This rod joins an air cylinder's piston to the fork of a clamp's toggle.

Datum: the fork's rear face. Sizes in mm.
- Fork: M8 thread 13.5 deep in a hole 18 deep; a dog-point set screw, with a 2 mm point, enters from the side 13.7 inside the face and must lock the rod
- Piston: front face at 72, 12 thick, 8 mm bore, held by an M8 nut 6.8 high; the joint must be airtight with an O-ring of 1 mm cord
- Between them the rod slides 30.3 through a 12 mm bronze bush and a polyurethane seal, which is fitted before the piston

The thrust is 482 N either way at most. Air is oil-free, and dust reaches the front end. The distance between the two seats sets the clamp's lock, so it must be held closely. 1,200 a year.

Two flat shoulders 72 mm apart fix the fork and the piston, so thread play cannot change the lock. Both are turned, and the overall length is 109.3 mm.

The load is small: at the 6.2 mm thread reliefs, 482 / 30.2 = 16 MPa. Wear and seal life decide the material instead. C45 is ground to 11.94 mm and hard chromed by 0.015 mm, which lets it run in the 12 mm bush. A short cone at the piston end opens the seal without cutting its lip.

At the front, an M8 thread ends in a plain tip with a groove 5 mm across and 2.4 mm wide. The set screw's point drops into it, so it locks the rod without crushing thread.

At the rear, an 8 mm plain stud centres the piston and carries the O-ring groove. The M8 thread begins inside the piston and ends 1.5 mm beyond the nut.

The model, in CadQuery:

```python
"""Piston rod."""

from math import cos, radians, sin, sqrt
import cadquery as cq

SHAFT_Y, SHAFT_DROP = 39, 20
CRANK, LINK = 20, 20                        # between centres
OVER_CENTRE = 0.5                           # the link locks 1.4 degrees past dead centre


def crank_pin_at(angle):
    return SHAFT_Y - CRANK * cos(radians(angle)), CRANK * sin(radians(angle)) - SHAFT_DROP


def roller_at(angle):
    y, z = crank_pin_at(angle)
    return y + sqrt(LINK**2 - z**2)


CLOSED_Y = roller_at(0) - OVER_CENTRE
SMALL_RING_W, SMALL_RING_DEPTH = 1.3, 0.8                               # groove for an O-ring cord of 1
BREAK = 0.4
HEAD_L = 100
RUN = 0.04
ROD_FORK_L = 40
SET_SCREW_Y = 26.3
ROD_D = 12
FRONT_L = 16
TUBE_Y = HEAD_L + FRONT_L
SPIGOT_L = 14.5
SEAL_LEAD = 1.3
STUD_D = 8
ROD_L = TUBE_Y + SPIGOT_L - CLOSED_Y - ROD_FORK_L                           # from the fork to the piston
ROD_R = (ROD_D - 0.06) / 2                  # before 0.015 of hard chrome
M8_NECK_D, M8_RELIEF, M8_LEAD = 6.2, 2.5, 0.9
ROD_THREAD_L, TIP_L, DOG_GROOVE_D, DOG_GROOVE_W = 11.5, 17, 5, 2.4
STUD_PLAIN, STUD_L, STUD_RING_Y = 8.5, 20.3, 3.5
DOG_Y = SET_SCREW_Y - ROD_FORK_L
ROD_FRONT = [(0, -TIP_L), (M8_NECK_D / 2 - BREAK, -TIP_L), (M8_NECK_D / 2, BREAK - TIP_L), (M8_NECK_D / 2, DOG_Y - DOG_GROOVE_W / 2),
             (DOG_GROOVE_D / 2, DOG_Y - DOG_GROOVE_W / 2), (DOG_GROOVE_D / 2, DOG_Y + DOG_GROOVE_W / 2), (M8_NECK_D / 2, DOG_Y + DOG_GROOVE_W / 2),
             (M8_NECK_D / 2, -ROD_THREAD_L), (STUD_D / 2, M8_LEAD - ROD_THREAD_L), (STUD_D / 2, -M8_RELIEF), (M8_NECK_D / 2, -M8_RELIEF), (M8_NECK_D / 2, 0),
             (ROD_R - BREAK, 0), (ROD_R, BREAK)]
STUD_R = (STUD_D - RUN) / 2
ROD_REAR = [(ROD_R, -SEAL_LEAD), (ROD_R - BREAK, 0), (STUD_R, 0), (STUD_R, STUD_RING_Y), (STUD_D / 2 - SMALL_RING_DEPTH, STUD_RING_Y),
            (STUD_D / 2 - SMALL_RING_DEPTH, STUD_RING_Y + SMALL_RING_W), (STUD_R, STUD_RING_Y + SMALL_RING_W), (STUD_R, STUD_PLAIN), (M8_NECK_D / 2, STUD_PLAIN),
            (M8_NECK_D / 2, STUD_PLAIN + M8_RELIEF), (STUD_D / 2, STUD_PLAIN + M8_RELIEF), (STUD_D / 2, STUD_L - M8_LEAD), (M8_NECK_D / 2, STUD_L), (0, STUD_L)]

profile = [*ROD_FRONT, *[(r, ROD_L + z) for r, z in ROD_REAR]]

result = cq.Workplane("XZ").polyline(profile).close().revolve(360, (0, 0, 0), (0, 1, 0))
```
